This is the bottom of a 1300 mm long equipment cabinet under a robot arm. It lies on a welded floor frame, so nobody can reach its underside later.

Datum: the middle of the underside, x along the cabinet, y across, doors on the −y side.

- End panels stand 1296 mm apart inside. Outside width is 380 mm.
- A 300 × 300 mm column base passes through the middle.
- Control box, 13.8 kg: four M5 screws at x = 245 and 525, y = ±122.5.
- Air regulator: two M5 screws at x = −250, y = ±38.
- An M5 earth stud at x = 170, y = −120.
- The back panel starts 15 mm above the datum and is welded to this part. The end panels' side flanges start at 37 mm.
- Damp air and wiping.

One 2 mm sheet of stainless 304 is laser-cut and bent into a shallow channel, 1296 mm long and 380 mm wide. Its long edges turn up 35 mm. They stiffen the sheet, stay under the end panels' flanges, and give the back panel a 20 mm overlap to weld to.

The opening is 304 mm square, 2 mm clear of the column base on each side, so the floor can be lowered over it.

Since the underside is out of reach, the screws need threads that are already in the sheet. Six 6.4 mm holes take press-in M5 nuts, and a 5 mm hole takes the earth stud. All are cut in the same laser run as the outline, which keeps them in place relative to each other.

The model, in build123d:

```python
"""Cabinet floor."""

from functools import cache
from build123d import *

BED = 300
CABINET_LENGTH, CABINET_WIDTH, PANEL = 1300, 380, 2
KERB = 35
CONTROL_BOX_Y = 385
CONTROL_BOX_SCREWS = (245, 280)
REGULATOR_Y, REGULATOR_SCREWS = -250, 76
CLINCH_SHANK = 6.4
EARTH_STUD = (120, 170)
CUT = Mode.SUBTRACT
HANGING = (Align.CENTER, Align.CENTER, Align.MAX)


def grid(xs, ys, z=0):
    return [Pos(x, y, z) for x in xs for y in ys]


def either(size):
    return -size / 2, size / 2


def drilled(places, diameter, depth):
    with Locations(*places):
        Cylinder(diameter / 2, depth, align=HANGING, mode=CUT)


def folded(path, thickness, radius, start, end):
    """Sheet folded along a path of (y, z) points on its middle line, from x = start to end."""
    with BuildSketch(Plane.YZ.offset(start)) as section:
        with BuildLine() as line:
            FilletPolyline(*path, radius=radius + thickness / 2)
        trace(line.edges(), thickness)
    extrude(section.sketch, end - start, dir=(1, 0, 0))


def channel(width, height, thick, start, end):
    """A U along x, open upward, with its web's underside at z = 0."""
    y = (width - thick) / 2
    folded([(-y, height), (-y, thick / 2), (y, thick / 2), (y, height)], thick, thick, start, end)


def window(length, width, at, depth, corner=5):
    with BuildSketch(Plane(at)) as opening:
        RectangleRounded(length, width, corner)
    extrude(opening.sketch, -depth, mode=CUT)


INSIDE_LENGTH = CABINET_LENGTH - 2 * PANEL


def floor_nuts():
    """Control box, then regulator. Here, as in EARTH_STUD, x runs across toward the doors and y along the cabinet; make_cabinet_floor turns them to its own axes."""
    across, along = CONTROL_BOX_SCREWS
    return grid(either(across), [CONTROL_BOX_Y + y for y in either(along)]) + grid(either(REGULATOR_SCREWS), [REGULATOR_Y])


@cache
def make_cabinet_floor():
    """x runs along the cabinet."""
    with BuildPart() as floor:
        channel(CABINET_WIDTH, KERB, PANEL, *either(INSIDE_LENGTH))
        window(BED + 4, BED + 4, Pos(0, 0, PANEL), PANEL)
        drilled([Rot(0, 0, -90) * p * Pos(0, 0, PANEL) for p in floor_nuts()], CLINCH_SHANK, PANEL)
        drilled([Rot(0, 0, -90) * Pos(*EARTH_STUD, PANEL)], 5, PANEL)
    return floor.part


result = make_cabinet_floor()
```
